Twelve M3 countersunk screws sit round the end of a robot's wrist shell, 6 mm from its edge. They need a cover that keeps glue and dust out of their sockets, and that a fitter can move aside without a tool.

The shell's last 10 mm is stepped down from 75 to 73.4 mm in diameter, and the screw heads lie below that surface. A neighbouring piece closes the open end of the step, so the cover cannot wander off. It should finish level with the 75 mm shell. The joint turns, but nothing rubs here. 0 to 40 °C, 480 a year.

A plain elastic ring needs no fastening and rolls back by hand, so I slice it from thin silicone tube. The rubber stays soft over the whole temperature range, and most glues peel off it.

The step is 0.8 mm deep, and so is the wall: fitted, the band comes out level with the shell. Relaxed, it measures 71.0 mm inside and 72.6 mm outside. Stretched over 73.4 mm it grips by 3.4 % at 20 °C, and still by nearly 3 % at 40 °C, enough to lie snug without pulling itself into the screw sockets. A band of 73.0 mm inside would grip by only 0.5 % at 20 °C, which is too little: silicone grows by about 0.025 % per degree more than the aluminium shell, so at 40 °C the grip would be all but gone.

It is cut 9.8 mm wide for a 10 mm step, and the stretch narrows it to about 9.6 mm. The 0.4 mm left over keeps its edge from being pinched when the joint is closed.

The model, in CadQuery:

```python
"""Wrist band."""

import cadquery as cq


def make_ring(bore, outside, high):
    return cq.Workplane("XY").circle(outside / 2).circle(bore / 2).extrude(high)


BAND = 0.8
BAND_STRETCH = 2.4  # off the band's diameter, so that it still grips at 40 °C

r = 38
branch_r = r - 0.5
band = 10


def make_wrist_band():
    """Stretched over the radial screws of a seam, and captive between the shell's step and the seam."""
    return make_ring(2 * (branch_r - BAND) - BAND_STRETCH, 2 * branch_r - BAND_STRETCH, band - 0.2)


result = make_wrist_band()
```
